Test tubes in a carried rack need a floor to stand on, at the height that suits a sampling needle.

Datum: middle of the rack's underside; x along the rack, z up.

- The rack body is a U of sheet, 414 mm long. Its floor's top is at z 1.5 and its walls' inner faces are at y ±119.5.
- The rear wall has holes for M3 screws at x -197, 0 and 197, z 32.
- Tubes 125 mm long must have their mouths at z 167. The outer rows stand at y ±102.5.
- 220 filled tubes weigh about 6 kg.
- Locating pins, 4 mm thick, rise through the floor at y ±120 to z 7.5.
- Three upright posts of 8 mm pass at x -185, 0 and 185, y 10.25.
- Spilled samples are wiped or rinsed off.
- 300 a year.

Mouths at z 167 put the standing surface at z 42. A folded sheet reaches that height with its own legs: aluminium 5052, 1.5 mm thick, laser-cut, bent twice and anodised against spills.

The front leg stands on the rack's floor. It is set back to y -114, so it clears the pins by 4 mm, yet the flat top still runs under the front row. The rear flange is only 16 mm deep and ends far above the pins. Three clinch nuts in it take screws from outside, so no loose nut has to be held inside the rack.

The top spans about 233 mm. Under 59 N, spread evenly, it sags 5 × 59 × 233³ / (384 × 70,000 × 116) = 1.2 mm, away from the needle. Sheet of 1 mm would sag 3.4 times as far. Holes of 8.4 mm let the posts through with 0.2 mm a side.

The part in FreeCAD (millimetres):

```python
"""Rack rest."""

import FreeCAD as App
import Part
from FreeCAD import Vector

CLINCH_HOLE = {2.5: 4.2, 3: 4.2, 4: 5.4}  # self-clinching nuts and standoffs
EDGE_BREAK = 0.2  # on the sheet's cut edges, but for round holes up to 10
FRONT = Vector(0, -1, 0)
DOWN = Vector(0, 0, -1)
RACK_HALF = 207
RACK_DEEP = 121
RACK_T = 1.5
RACK_SCREW_X = (-197, 0, 197)
RACK_POST_X = (-185, 0, 185)
RACK_POST_HOLE = 8.4
ROW_PITCH = 20.5
RACK_POST_Y = ROW_PITCH / 2
REST_TOP, REST_FRONT, REST_FLANGE, REST_SCREW_Z = 42, -114, 16, 32  # ISO 4142 tubes 16 x 125 stand here, with their mouths at z 167


def holes(shape, points, way, d, depth):
    return shape.cut([Part.makeCylinder(d / 2, depth, Vector(*p), way) for p in points])


def round_bends(shape, corners, r):
    """Rounds the edges along x that pass through the corners, given in (y, z)."""
    edges = [e for e in shape.Edges
             if any((e.CenterOfMass - Vector(0, y, z)).Length < 0.01 for y, z in corners)]
    return shape.makeFillet(r, edges)


def break_edges(sheet, t, size):
    """Chamfers the cut edges of a sheet t thick, on both its faces."""
    rim = []
    for edge in sheet.Edges:
        c = edge.CenterOfMass
        at_side = abs(abs(c.x) - RACK_HALF) < 0.01
        at_lip = min(abs(c.z - RACK_T), abs(c.z - (REST_TOP - REST_FLANGE))) < 0.01
        if (at_side or at_lip) and abs(edge.Length - t) > 0.01:
            rim.append(edge)
    return sheet.makeChamfer(size, rim)


rear = RACK_DEEP - RACK_T
outer_bends = [(rear, REST_TOP), (REST_FRONT, REST_TOP)]
inner_bends = [(REST_FRONT + RACK_T, REST_TOP - RACK_T), (rear - RACK_T, REST_TOP - RACK_T)]
section = [
    (rear, REST_TOP - REST_FLANGE),
    *outer_bends,
    (REST_FRONT, RACK_T),
    (REST_FRONT + RACK_T, RACK_T),
    *inner_bends,
    (rear - RACK_T, REST_TOP - REST_FLANGE),
]
profile = Part.makePolygon([Vector(-RACK_HALF, y, z) for y, z in section + section[:1]])
rest = Part.Face(profile).extrude(Vector(2 * RACK_HALF, 0, 0))
rest = round_bends(rest, outer_bends, 2 * RACK_T)
rest = round_bends(rest, inner_bends, RACK_T)

rest = holes(rest, [(x, rear, REST_SCREW_Z) for x in RACK_SCREW_X], FRONT, CLINCH_HOLE[3], RACK_T)
rest = holes(rest, [(x, RACK_POST_Y, REST_TOP) for x in RACK_POST_X], DOWN, RACK_POST_HOLE, RACK_T)
rest = break_edges(rest, RACK_T, EDGE_BREAK)

result = rest
Part.show(result)
```
